An overhead hoist lifts a full wafer box by this part: 160 N up, jerks included. Metal fingers reach 15 in under each edge. It must not hold static charge, and must come off for washing.

Millimetres from the wafer axis; z from the port plane, y forward.
- Hoist plate (SEMI E47.1): 142 square, underside z 330, corners cut 13. V notches 5.7 deep at mid-side, and at x 30 front, y 30 left, x 50 back. Centre cone 35 across. Radial grooves 8 wide at 90°, 210° and 330°, from radius 57, 68 and 68.
- Roof: z 306.5 at y 0, rising 1.2° forward.
- Roof rails: lips from x ±97 to ±103, underside z 313.3, y −22 to 46; open at the back. These x and z hold at the back end; toward the front the rails close in and down by 0.6°, 0.7 in all.
- Stops at x ±56 to ±85; their faces run from y 38.7 to 40.2.
- Two roof ramps at x ±34, 3 high, steep face forward at y −50.

Yearly need: 30,000.

Carbon-filled PC carries charge away from where the metal hoist grips. Injection moulding suits the many standard edges, with two slides for the room between plate and foot.

The top is a tray: a 3.3 plate with a rim 8 high, which stiffens it at little mass. Humps give the radial grooves their depth without thick lumps. A hollow pedestal, 104 × 100 with walls about 3 thick, leaves over 18 under each edge for the fingers. Two cross ribs tie its sides together.

Two wings slide under the roof rails from the back. Each carries 80 N about 48 from the pedestal. Their 3.2 skin alone would see 80 × 48 / (68 × 3.2² / 6) = 33 MPa, and ribs below it lower that.

The pedestal's back wall rides over the ramps as the roof gives, then drops in front of them. Notches in the wall leave a catch of 1.3, so pressing the roof down frees the flange.

CAD program (build123d, mm):

```python
"""Robot flange."""

from math import cos, radians, sin, tan
from build123d import *

DRAFT = 0.6
LEAN = tan(radians(DRAFT))
PLAY = 0.25
SUB, KEEP = Mode.SUBTRACT, Mode.INTERSECT
MID = 166.5
BACK_Y = -168
BACK_HALF = 136.5
ROOF_SLOPE = 1.2
ROOF_RAIL_Y, WING_X, WING_Z, RAMP_X, RAMP_H = (-22, 46), 103, 313, 34, 3
RAMP_CATCH = 1.3  # a thumb on the roof frees the flange
FLANGE, FLANGE_Z, FLANGE_H, FLANGE_CORNER, NOTCH, CONE_D = 142, 330, 8, 13, 5.7, 35
NOTCHES = {0: [0], 90: [0, -30], 180: [0, -30], 270: [0, 50]}
PEDESTAL, PEDESTAL_CORNER, WING_BACK, WING_FRONT, WING_SWEEP = (104, 100), 11, -30, 41, 3
PEDESTAL_RIBS = (-28, 28)  # tie the two wings together


def outline(points, plane=Plane.XY):
    """A face through (u, v) or (u, v, corner radius)."""
    with BuildSketch(plane) as s:
        Polygon(*[p[:2] for p in points], align=None)
        for p in points:
            if len(p) > 2:
                fillet(s.vertices().sort_by_distance((*p[:2], 0))[0], p[2])
    return s.sketch


def both(half):
    """The right half of an outline, and its mirror image."""
    return half + [(-p[0], *p[1:]) for p in reversed(half) if p[0]]


def block(plane, u, v, depth, draft=DRAFT, mode=Mode.ADD, r=0):
    """A drafted block that stands on the plane, between u[0], u[1] and v[0], v[1]."""
    corners = [(u[0], v[0]), (u[1], v[0]), (u[1], v[1]), (u[0], v[1])]
    return extrude(outline([(*c, r) if r else c for c in corners], plane), depth, taper=draft, mode=mode)


def about(middle, width):
    return middle - width / 2, middle + width / 2


def roof(y):
    return MID + BACK_HALF + (y - BACK_Y) * tan(radians(ROOF_SLOPE))


ROOF = Plane((0, 0, roof(0)), x_dir=(1, 0, 0), z_dir=(0, -tan(radians(ROOF_SLOPE)), 1))


def pedestal_line(inset=0):
    w, d, c = PEDESTAL[0] / 2 - inset, PEDESTAL[1] / 2 - inset, PEDESTAL_CORNER - 0.6 * inset
    return both([(w - c, -d, 2), (w, c - d, 2), (w, d, 2)])


def wing_line():
    root, y = PEDESTAL[0] / 2 - 2.4, ROOF_RAIL_Y[0]
    tip = WING_X - (WING_FRONT - y) * LEAN
    return [(root, WING_BACK), (WING_X, y), (tip, WING_FRONT), (root, WING_FRONT - (tip - root) * tan(radians(WING_SWEEP)))]


WING_TOP = Plane((WING_X - 6, ROOF_RAIL_Y[0], WING_Z), z_dir=(LEAN, LEAN, 1))
FLANGE_UNDER = [(FLANGE, FLANGE_Z + (FLANGE - 50) * LEAN), (50, FLANGE_Z)]


def flange_line(inset, z):
    """The flange's notched edge, drawn in by inset, at z over its underside."""
    out, slide, edge = FLANGE / 2 - inset, inset * tan(radians(22.5)), []
    end, w = FLANGE / 2 - FLANGE_CORNER - slide, NOTCH + slide
    for turn, notches in NOTCHES.items():
        side = [(out, -end), *[(out - d, v + s) for v in sorted(notches) for d, s in ((0, -w), (w, 0), (0, w))], (out, end)]
        c, s = round(cos(radians(turn))), round(sin(radians(turn)))
        edge += [(x * c - y * s, x * s + y * c) for x, y in side]
    return outline(edge, Plane.XY.offset(FLANGE_Z + z))


def seat_planes():
    """Where each of the three radial grooves under the flange begins."""
    return [Plane((0, 0, FLANGE_Z + 1), (0, 1, 0), (1, 0, 0)).rotated((0, 0, turn)).offset(start) for turn, start in ((90, 57), (210, 68), (330, 68))]


def seat_grooves():
    with BuildPart() as p:
        for plane in seat_planes():
            extrude(outline([(-5, -2), (5, -2), (0, 3, 1.5)], plane), 20)
    return p.part


plate = 3.3
with BuildPart() as wing:
    extrude(outline(wing_line(), Plane.XY.offset(WING_Z + 1)), -12, taper=DRAFT)
    split(bisect_by=WING_TOP, keep=Keep.BOTTOM)
    split(bisect_by=ROOF.offset(0.02))
    with BuildSketch(Plane.XY.offset(WING_Z - 3.2)):  # cored out from below
        add(outline(wing_line()))
        offset(amount=-2.7, kind=Kind.INTERSECTION)
        with Locations((0, (WING_BACK + WING_FRONT) / 2)), GridLocations(0, 7, 1, 8):
            Rectangle(2 * WING_X, 2, mode=SUB)
    extrude(amount=-8, taper=-1, mode=SUB)
with BuildPart() as p:
    # tray with a notched rim
    loft([flange_line(0, 0), flange_line(0.1, FLANGE_H)], ruled=True)
    loft([flange_line(2.3, plate), flange_line(2.2, FLANGE_H)], ruled=True, mode=SUB)
    extrude(outline(both([(FLANGE, 2 * FLANGE_Z), *FLANGE_UNDER]), Plane.XZ), FLANGE, both=True, mode=KEEP)
    # three seating grooves in the underside, each under a hump
    for plane in seat_planes():
        with BuildPart():
            with BuildSketch(plane.offset(-4)):
                Circle(6)
            extrude(amount=25)
            extrude(flange_line(1.2, 1), FLANGE_H, mode=KEEP)
    add(seat_grooves(), mode=SUB)
    # hollow pedestal; the roof gives as its notched back wall rides over the ramps
    with BuildPart():
        extrude(outline(pedestal_line(-0.3), Plane.XY.offset(FLANGE_Z + 1)), -28, taper=DRAFT)
        extrude(outline(pedestal_line(3), Plane.XY.offset(FLANGE_Z + 1)), -28, taper=-DRAFT, mode=SUB)
        for y in PEDESTAL_RIBS:
            block(Plane.XY.offset(FLANGE_Z + 1), about(0, PEDESTAL[0] - 2), about(y, 2.4), -28)
        split(bisect_by=ROOF.offset(0.3))
        for x in (-RAMP_X, RAMP_X):
            block(ROOF.offset(-1), about(x, 4), (5 - PEDESTAL[1] / 2, FLANGE), 1 + RAMP_H + PLAY, 5, SUB)
            block(ROOF.offset(-1), about(x, 4), (-FLANGE, -40), 1 + RAMP_H - RAMP_CATCH, 5, SUB)
    add([wing.part, wing.part.mirror(Plane.YZ)])
    # centring cone for the hoist
    r = CONE_D / 2
    ring = [(r, FLANGE_Z), (r + 7.5, FLANGE_Z + 1), (r + 7.5, FLANGE_Z + plate), (r + 6.5, FLANGE_Z + 5.5), (r + 5.5, FLANGE_Z + 5.5)]
    revolve(outline(ring, Plane.XZ), Axis.Z)
    revolve(outline([(0, FLANGE_Z - 1), (r - 0.6, FLANGE_Z - 1), (r + 6.4, FLANGE_Z + 6), (0, FLANGE_Z + 6)], Plane.XZ), Axis.Z, mode=SUB)

result = p.part
```
